This lower housing of an SFP+ plug (200,000 a year, 0 to 70 °C) enters a host cage and carries all else. In mm, x from the stop, z from the underside: body 13.55x8.55 to x 47.5, open below 11.9 wide from 37.1, latch post 2.65 wide and 0.40 to 0.75 high from 2.55; a 1.0 board at z 2.25, notched at x 16.5 and 32; a lid seamed at z 5.0, M1.6 screws at x 11.5, y ±3.75 and a tongue under the nose; a 5.0 hexagon at x -5.75 to -4.25 and a 6.2x7.0 boot flange behind, on the cable axis, z 5.0; two 1.9 springs at y ±4.2; a contact band at x 3.9 to 8.8; and a release sliding back 3.0, whose tines at y ±1.6 to 2.55 need driving 1.1 outward. Post and hexagon take 90 N, the release's end stop 50 N.

Post, ramps, board ledges and anchor seat all want solid shapes in one piece that also shields, so I cast it in zinc by the hot-chamber process and nickel-plate it. The body is widest at the seam and drafted 1° both ways, so the die opens straight. The tub has 0.9 mm side walls, 0.8 mm behind the contact band, and the nose keeps a roof for the lid's tongue.

The post stands 0.65 high, inside its range, with a ramp for the cage's tab. Its root of 4.2 mm² sees 90 / 4.2 = 21 MPa. Tracks beside it hold the tines and end in 21° ramps, which fall 3.0 x tan 21° = 1.15 mm over the stroke.

A 1.2 mm web behind the hexagon takes the cable's pull. A barb 1.2 wide and 0.7 high stops the release: 50 N on its 2.4 mm² root is 21 MPa. A bulkhead closes the board's room off from the slotted head.

The part in CadQuery (millimetres):

```python
"""Base. Lower shell, with the roofed nose, the head's walls and the latch post."""

import cadquery as cq
from math import asin, cos, radians, sin, tan

WIDTH, HEIGHT, NOSE = 13.55, 8.55, 47.5
OPEN_X, OPEN_W, OPEN_H = 37.1, 11.9, 5.6  # room for the host's connector, which sets the roof's height
POST_X, POST_L, POST_W, POST_H, POST_RAMP = 2.55, 2.6, 2.65, 0.65, 1.4  # latch post, in the middle of its 2.45 to 2.65 from the stop
CARD_Z = 2.25
CARD_W = 9.2
DRAFT, EDGE, CORNER, WALL, GAP = 1, 0.3, 0.5, 0.9, 0.1
SLOPE = tan(radians(DRAFT))
SEAM_Z, SEAM_X, SEAM_R = 5.0, 39.2, 0.8
NOSE_TOP, NOSE_LOW, NOSE_R, CHIN_X, BROW_L = 7.3, 1.0, 0.5, 40.5, 1.5
HEAD_X, HEAD_W, HEAD_LOW = -9.3, 13.1, -0.15
RAIL_W, RAIL_FOOT, RAIL_TOP = 0.8, 8.3, 9.05
BLOCK_ROOM = 10.8
ROOM_W = WIDTH - 2 * WALL
BACK_X = -8.5
SEAT_X, SEAT_W, WEB_L = (-7.0, -3.3), 6.3, 1.2  # the anchor's seat, and the web that takes the cable's pull
BULKHEAD_X = (-0.2, 1.0)  # shuts the board's room off from the head
RIDGE_X, RIDGE_OUT = (1.4, 2.0), 0.05  # stops the collar's fingers before they take a set
WELL_X, WELL_W, WELL_Z = (14.5, 36.1), 10.1, 0.8  # room under the board
KEY_XS, KEY_L, KEY_Y, KEY_TOP = (16.5, 32.0), 2.0, 4.9, 3.5  # keys in the board's notches
TONGUE_L = 1.5
HOOK_Z = 7.4
SCREW_X = 11.5
SCREW_Y = 3.75
SCREW_Z = 1.4
SCREW_HEAD_D = 3.2
CLEAR_D = 1.8
SHEET = 0.3
STOP_X = (-8.5, -7.9)
STOP_Z = 6.7
BARB_X, BARB_W, BARB_Z, BARB_LAND = (-6.5, -4.5), 1.2, -0.85, 0.5  # cast barb, the stop when pulled
TRACK_Y, TRACK_Z, RAMP, RAMP_X, PIT_X, PIT_Z = (POST_W / 2, 2.8), 0.35, 21, 2.5, 6.7, 1.65  # the tines' tracks and ramps in the base
SPRING_Y = 4.2
SPRING_D = 1.9
LUG_X = -0.7
FOIL_R = 0.4
SIDE_RECESS = 0.1
RECESS = 0.19
BAND_X = (3.9, 8.8)
CATCH_X, CATCH_Y, CATCH_H, CATCH_ROOM = (7.2, BAND_X[1]), 3.9, 1.0, 0.9  # ends turned up into pockets of the base
AXIS_Z = SEAM_Z
NECK_D = 5.4
FLANGE_H = 7.0
SLEEVE_X = (-13.0, -4.25)
SLEEVE_BORE = 2.0
HEX_AF = 5.0
HEX_L = 1.5
HEX_X = (SLEEVE_X[1] - HEX_L, SLEEVE_X[1])
RING_D = 4.0
BOARD_R = 0.5
SIDES = (-1, 1)
PAST = 20


def pad(xs, width, z_from, z_to, y=0, r=0, end_r=0, taper=DRAFT):
    """A rectangle between xs, extruded with draft from z_from to z_to; r rounds its corners, end_r its end; with y, one on each side."""
    plane = cq.Plane(origin=((xs[0] + xs[1]) / 2, 0, z_from), xDir=(1, 0, 0), normal=(0, 0, z_to - z_from))
    block = (
        cq.Workplane(plane)
        .pushPoints({(0, -y), (0, y)})
        .rect(xs[1] - xs[0], width)
        .extrude(abs(z_to - z_from), taper=taper)
    )
    if r:
        block = block.edges("not #Z").fillet(r)
    if end_r:
        block = block.faces(">Z" if z_to > z_from else "<Z").edges().fillet(end_r)
    return block


def across(face, ys):
    """A side view (x, z), extruded between ys."""
    return cq.Workplane("XZ", origin=(0, ys[0], 0)).placeSketch(face).extrude(ys[0] - ys[1])


def along(face, xs):
    """An end view (y, z), extruded between xs."""
    return cq.Workplane("YZ", origin=(xs[0], 0, 0)).placeSketch(face).extrude(xs[1] - xs[0])


def outline(*points):
    return cq.Sketch().polygon([*points, points[0]])


def disc(d, z=AXIS_Z):
    return cq.Sketch().push([(0, z)]).circle(d / 2)


def hexagon(across_flats):
    """On the cable's axis, with two flats upright."""
    r = across_flats / 2 / cos(radians(30))
    return outline(*[(r * sin(radians(a)), AXIS_Z + r * cos(radians(a))) for a in range(0, 360, 60)])


def shell_section(side_inset=0, inset=0, r=EDGE):
    """End view of the body, widest at the seam."""
    y, low, high = WIDTH / 2 - side_inset, inset, HEIGHT - inset
    right = [(y - SLOPE * (SEAM_Z - low), low), (y, SEAM_Z), (y - SLOPE * (high - SEAM_Z), high)]
    face = outline(*right, *[(-a, b) for a, b in right[::-1]])
    return face.vertices("<Y or >Y").fillet(r) if r else face


def collar_seat():
    """The recessed length of the body, with the ridge under the fingers' crests."""
    seat = along(shell_section(SIDE_RECESS, RECESS, FOIL_R), (-GAP, BAND_X[1] + GAP))
    return seat.union(along(shell_section(-RIDGE_OUT, 0, 2 * FOIL_R), RIDGE_X))


def cable_way():
    """Half in each shell: the boot's neck, the crimp ring, the key for the anchor's hexagon, and the fibres' gate."""
    return (
        along(disc(NECK_D + GAP), (HEAD_X - PAST, BACK_X + GAP))
        .union(along(disc(RING_D + 2 * GAP), (SEAT_X[0] - GAP, HEX_X[0])))
        .union(along(hexagon(HEX_AF + GAP), (SEAT_X[0] + WEB_L, HEX_X[1] + GAP)))
        .union(along(disc(SLEEVE_BORE), (HEX_X[1], BULKHEAD_X[1] + GAP)))
    )


def base_hollow():
    """All that is cored from above."""
    hollow = pad((BACK_X - GAP, BULKHEAD_X[0] + GAP), BLOCK_ROOM, RAIL_FOOT, CARD_Z)
    hollow = hollow.union(pad((BULKHEAD_X[1], OPEN_X + 1), ROOM_W, SEAM_Z, CARD_Z, r=CORNER, end_r=EDGE))
    # under the board: room for parts and a way for the board's copper tracks
    hollow = hollow.union(pad(WELL_X, WELL_W, CARD_Z, WELL_Z, r=1, end_r=EDGE))
    hollow = hollow.union(pad((WELL_X[1] - 1, OPEN_X + 1), CARD_W - 1, CARD_Z, CARD_Z - 2 * GAP))
    # pocket for the boot's flange; the anchor's seat and the keys stay standing
    hollow = hollow.union(pad((BACK_X + GAP / 2, SEAT_X[0]), SEAT_W + GAP, CARD_Z, AXIS_Z - FLANGE_H / 2 - GAP / 2, taper=0))
    hollow = hollow.cut(pad(SEAT_X, SEAT_W, CARD_Z, SEAM_Z, taper=0))
    for x in KEY_XS:
        hollow = hollow.cut(pad((x - KEY_L / 2, x + KEY_L / 2), 2, WELL_Z, KEY_TOP, y=KEY_Y + 1, r=BOARD_R))
    return hollow.union(cable_way())


def nose_room():
    """The host connector's room under the roof, with the recess for the cover's tongue."""
    lip = NOSE - BROW_L
    room = across(outline((OPEN_X, -1), (NOSE + PAST, -1), (NOSE + PAST, OPEN_H), (lip, OPEN_H), (SEAM_X + TONGUE_L + 1, HOOK_Z),
                          (OPEN_X + SLOPE * HOOK_Z, HOOK_Z)), (-WIDTH, WIDTH))
    y = OPEN_W / 2 + SLOPE * OPEN_H
    return room.intersect(
        along(outline((-y, 0), (0, -2), (y, 0), (y - SLOPE * HEIGHT, HEIGHT), (SLOPE * HEIGHT - y, HEIGHT)), (OPEN_X, NOSE + PAST)))


step = SEAM_X + GAP
# the brow's arc leaves the step level and falls to the nose
brow_x, tip_x = step + SLOPE * (HEIGHT - SEAM_Z), NOSE - SLOPE * (NOSE_TOP - SEAM_Z)
brow_r = ((tip_x - brow_x) ** 2 + (HEIGHT - NOSE_TOP) ** 2) / (2 * (HEIGHT - NOSE_TOP))
half_turn = asin((tip_x - brow_x) / brow_r) / 2
side_wire = (
    cq.Workplane("XY")
    .moveTo(0, 0)
    .lineTo(CHIN_X, 0)
    .tangentArcPoint((NOSE - SLOPE * (SEAM_Z - NOSE_LOW), NOSE_LOW), relative=False)
    .lineTo(NOSE, SEAM_Z)
    .lineTo(tip_x, NOSE_TOP)
    .threePointArc((brow_x + brow_r * sin(half_turn), HEIGHT - brow_r * (1 - cos(half_turn))), (brow_x, HEIGHT))
    .lineTo(step, SEAM_Z)
    .lineTo(0, SEAM_Z)
    .close()
    .val()
)
side = cq.Sketch().face(side_wire)
for corner, r in (((step, SEAM_Z), SEAM_R), ((NOSE, NOSE_LOW), SEAM_R), ((NOSE, NOSE_TOP), NOSE_R)):
    side = side.reset().vertices(cq.selectors.NearestToPointSelector((*corner, 0))).fillet(r)

lower_seat = collar_seat().intersect(pad((-PAST, PAST), 2 * WIDTH, SEAM_Z, SEAM_Z - PAST, taper=0))
body = along(shell_section(r=0), (BAND_X[1] + GAP, NOSE)).intersect(across(side, (-WIDTH, WIDTH)))


def on_flank(edge):
    c = edge.Center()
    return abs(c.y) > ROOM_W / 2 and abs(c.z - SEAM_Z) > GAP and (c.x > CHIN_X or c.z < GAP)


base = lower_seat
for reach in (-PAST, PAST):
    half = body.intersect(pad((0, NOSE + PAST), 2 * WIDTH, SEAM_Z, SEAM_Z + reach, taper=0))
    base = base.union(half.edges().filter(on_flank).fillet(EDGE))

# head, with the rails for the slider's hooks
base = base.union(pad((HEAD_X, 0), HEAD_W, SEAM_Z, HEAD_LOW))
base = base.union(pad((HEAD_X, 0), HEAD_W, SEAM_Z, RAIL_TOP))
base = base.faces("<Z or >Z").edges("|X").fillet(EDGE)
base = base.cut(pad((HEAD_X - 1, 1), HEAD_W - 2 * RAIL_W, RAIL_TOP, RAIL_FOOT))
base = base.cut(pad((HEAD_X - 1, 1), BLOCK_ROOM, RAIL_FOOT, SEAM_Z))
base = base.cut(pad((HEAD_X - 1, STOP_X[1]), WIDTH, RAIL_TOP, STOP_Z - 2 * SHEET, taper=0))
base = base.cut(base_hollow()).cut(nose_room())

# underside: slots for springs and lugs, tracks and ramps for the tines, pockets for the collar, barb and latch post
base = base.cut(pad((BACK_X, BULKHEAD_X[0]), SPRING_D + 2 * GAP, HEAD_LOW, CARD_Z, y=SPRING_Y, taper=0))
base = base.cut(pad((LUG_X, GAP), SPRING_D + 2 * GAP, HEAD_LOW, RECESS, y=SPRING_Y, taper=0))
base = base.cut(pad((HEAD_X - 1, GAP), 1, HEAD_LOW, TRACK_Z, y=TRACK_Y[1], taper=0))
track = outline((HEAD_X - 1, -1), (PIT_X, -1), (PIT_X, PIT_Z),
                (RAMP_X + (PIT_Z - TRACK_Z) / tan(radians(RAMP)), PIT_Z), (RAMP_X, TRACK_Z), (HEAD_X - 1, TRACK_Z))
base = base.cut(across(track, TRACK_Y))
base = base.cut(across(track, (-TRACK_Y[1], -TRACK_Y[0])))
base = base.cut(pad((CATCH_X[0] - GAP, CATCH_X[1] + GAP), CATCH_ROOM, 0, CATCH_H + 3 * GAP, y=CATCH_Y - 2 * GAP))
base = base.union(pad((-WALL, BAND_X[1] + GAP), POST_W, RECESS, 0, taper=0))
barb = outline((BARB_X[0], HEAD_LOW), (BARB_X[1] - BARB_LAND, BARB_Z), (BARB_X[1], BARB_Z), (BARB_X[1], HEAD_LOW))
base = base.union(across(barb, (-BARB_W / 2, BARB_W / 2)))

post_end = POST_X + POST_L
post_side = outline((POST_X, 0), (POST_X, -POST_H), (post_end - POST_RAMP, -POST_H), (post_end, -GAP), (post_end, 0))
post = (
    cq.Workplane("XY")
    .polyline([(POST_X, -POST_W / 2), (post_end, -EDGE), (post_end, EDGE), (POST_X, POST_W / 2)])
    .close()
    .extrude(-POST_H)
    .intersect(across(post_side, (-POST_W, POST_W)))
)
base = base.union(post)

underside = cq.Workplane(cq.Plane(origin=(0, 0, 0), xDir=(1, 0, 0), normal=(0, 0, -1)))
base = (
    base.copyWorkplane(underside)
    .pushPoints([(SCREW_X, s * SCREW_Y) for s in SIDES])
    .cboreHole(CLEAR_D, SCREW_HEAD_D + 2 * GAP, SCREW_Z, CARD_Z)
)

result = base
```
